This part carries the driven rear axle of a small tracked robot on the outside of its hull and keeps mud out; 120 are needed a year. From the hull's outer face outward, the axle's two 20 x 42 x 12 bearings lie at 5 to 17 and 36 to 48 mm, a 25 x 42 x 7 lip seal ends at 58 mm, and the wheel hub's 60 mm cup turns round the part from 46.5 mm on; inward, the 4 mm wall has a slot 40.5 mm wide and then comes the motor plate's 40 mm bore, while four M5 screws at ±20 mm along the hull and ±35 mm up pass 6 mm slots. It slides 3 mm each way to tension the belt, pushed by a screw whose block starts 53 mm ahead of mid-position, must cover all slots throughout, and takes 419 N of belt pull and 440 N of ground load at 57.5 mm.

Both bearings must share one axis, so the part is turned from 6061 with both seats bored in one chucking. A 39.96 mm pilot passes the wall's slot and enters the motor plate by 3 mm, so motor and axle slide together.

The flange is 98 mm across. With the part 3 mm off centre, the far edge of a screw slot lies √(26² + 35²) + 3 = 46.6 mm from the axis; 49 mm less a 0.5 mm chamfer still leaves 1.9 mm of land. The flange also clears the tensioner's block by 1 mm at full travel.

The body is 51 mm across, 4.5 mm clear of the hub's cup all round. Its wall is 4.5 mm, and 3.25 mm at the circlip's groove that holds the outer bearing. The loads combine to 608 N and bend the body beside the flange with 31 N m, only about 4.5 MPa, so the groove sets the wall.

The model, in build123d:

```python
"""Axle housing. Seats two 6004 bearings, a DIN 472 circlip and a 25 x 42 lip seal; z is measured from the robot's middle, as on all pieces of an axle."""

from build123d import *

def corners(x, y):
    return [(x, y), (-x, y), (-x, -y), (x, -y)]


CLEAR = {3: 3.4, 4: 4.5, 5: 5.5, 6: 6.6, 8: 9}
FIT = 0.04  # play of a pilot, off the shaft
PRESS = 0.02  # grip of a bearing's seat, N7
EDGE = 0.5  # lead-in on turned edges
HULL_X = 145
SIDE_T = 4
INSIDE_X = HULL_X - SIDE_T
GEARMOTOR_PILOT = 40
TENSION_BOLTS = corners(20, 35)
MOUNT_T = 6
HOUSING_FLANGE_D = 98
HOUSING_D = 51
HOUSING_END_X = 203
REAR_BEARING_XS = (150, 181)


def profile(*points, edge=EDGE):
    """Half section for a revolve about z, from (diameter, z) corners. Outer corners get a chamfer of edge, or of a third number."""
    at = [Vector(p[0] / 2, 0, p[1]) for p in points]
    sense = sum(a.cross(b).Y for a, b in zip(at, at[1:] + at[:1]))
    out = []
    for k, here in enumerate(at):
        before, after = at[k - 1] - here, at[(k + 1) % len(at)] - here
        square = abs(before.normalized().dot(after.normalized())) < 0.01
        size = points[k][2] if len(points[k]) > 2 else edge * (square and min(before.length, after.length) >= 2.5 * edge)
        if size and here.X and after.cross(before).Y * sense > 0:
            out += [here + before.normalized() * size, here + after.normalized() * size]
        else:
            out.append(here)
    return Face(Wire.make_polygon(out))


def top(points, z):
    """Places for holes that are drilled down from z."""
    return [Pos(x, y, z) for x, y in points]


def cut_holes(places, *points):
    tool = Solid.revolve(profile((0, 0), *points, edge=0), 360, Axis.Z)
    with Locations(*places):
        add(tool, mode=Mode.SUBTRACT)


def drill(places, d, depth, point=False):
    cut_holes(places, (d, 0), (d, -depth), (0, -depth - 0.3 * d * point))


clip, seat = REAR_BEARING_XS[1] + 12, 42 - PRESS
with BuildPart() as housing:
    revolve(profile((34, INSIDE_X - 3), (GEARMOTOR_PILOT - FIT, INSIDE_X - 3), (GEARMOTOR_PILOT - FIT, HULL_X), (HOUSING_FLANGE_D, HULL_X), (HOUSING_FLANGE_D, HULL_X + MOUNT_T),
                    (HOUSING_D, HULL_X + MOUNT_T), (HOUSING_D, HOUSING_END_X), (seat, HOUSING_END_X, 1), (seat, clip + 2, 0), (44.5, clip + 2), (44.5, clip), (seat, clip, 0),
                    (seat, REAR_BEARING_XS[0]), (34, REAR_BEARING_XS[0])), Axis.Z)
    drill(top(TENSION_BOLTS, HULL_X + MOUNT_T), CLEAR[5], MOUNT_T)

result = housing.part
```
